Design the shelf that holds three controls at the front of a contest robot: an air regulator, an air dump valve and the emergency stop button.

It is carried by the front face of a 19 mm square aluminium beam (6063-T6 tube, 1.5 mm wall), with its underside level with the beam's. Take x from the robot's middle and y forward from that face. All three units sit on the line y = 30.5 mm. The regulator (95 g) hangs below at x = 50, with a 30 mm threaded neck and a panel nut 36 mm across flats above. The dump valve (about 180 g with its silencer) hangs at x = -45 from two M3 screws, 20 mm apart along y. The button has a 22 mm neck and stands at x = -150; expect a slap of 100 N on it. Panel threads suit sheet of about 3 mm. Indoor use. Two a year.

The slap on the button decides the thickness. It acts 30.5 mm from the beam, so the root sees 100 x 30.5 = 3,050 N mm. Counting only the 60 mm of width around the button, 3.04 mm sheet has a section modulus of 92 mm³, and the stress is 33 MPa. That is low enough for 5052 next to a weld, and the gauge suits the panel nuts.

The beam's wall is the weaker side of that joint. The root's 51 N mm per mm of width parts between the two walls that meet at the beam's lower edge, about 25 N mm each. At 1.5 mm thick they have a section modulus of 0.375 mm³ per mm, so they see 68 MPa. That is about the yield of 6063 next to a weld, and a wall folds at about 1.4 times this load, so the beam holds the slap with little to spare. If harder slaps are likely, weld a gusset between shelf and beam on each side of the button.

A flat plate is enough, laser-cut and welded along its rear edge to the beam. It runs from x = -180 to 80 and 55.5 mm forward, which leaves about 10 mm of metal ahead of the regulator's hole. The two neck holes are 0.5 mm over size, and the valve has two 3.4 mm holes. The front corners are rounded to 10 mm, because people reach for the button there.

The model, in FreeCAD:

```python
"""Front shelf. Carries the regulator, the dump valve and the stop button; in the robot's x, from their line."""

import FreeCAD as App
import Part
from FreeCAD import Vector

BEAM = 19.0
PLATE = 3.04
CLEAR = {3: 3.4, 4: 4.5, 5: 5.5}  # clearance holes
DECK_FRONT_Y = 635.0
SHELF_X, SHELF_Y, SHELF_LINE = (-180.0, 80.0), (DECK_FRONT_Y + BEAM / 2, 700.0), 675.0  # SHELF_Y and SHELF_LINE are in the robot's y, where the beam's middle is at DECK_FRONT_Y
REGULATOR_X, DUMP_X, BUTTON_X, PANEL_PLAY = 50.0, -45.0, -150.0, 0.5  # along the shelf
REGULATOR_NECK = 30.0
DUMP_SCREWS = 20.0
BUTTON_NECK = 22.0

(x0, x1), (y0, y1) = SHELF_X, SHELF_Y
shelf = Part.makeBox(x1 - x0, y1 - y0, PLATE, Vector(x0, y0 - SHELF_LINE, 0))
corners = [e for e in shelf.Edges if abs(e.BoundBox.ZLength - PLATE) < 0.01 and e.CenterOfMass.y > 0]
shelf = shelf.makeFillet(10, corners)

holes = []
for x, neck in ((REGULATOR_X, REGULATOR_NECK), (BUTTON_X, BUTTON_NECK)):
    holes.append(Part.makeCylinder((neck + PANEL_PLAY) / 2, PLATE + 2, Vector(x, 0, -1)))
for y in (-DUMP_SCREWS / 2, DUMP_SCREWS / 2):
    holes.append(Part.makeCylinder(CLEAR[3] / 2, PLATE + 2, Vector(DUMP_X, y, -1)))

result = shelf.cut(holes)
Part.show(result)
```
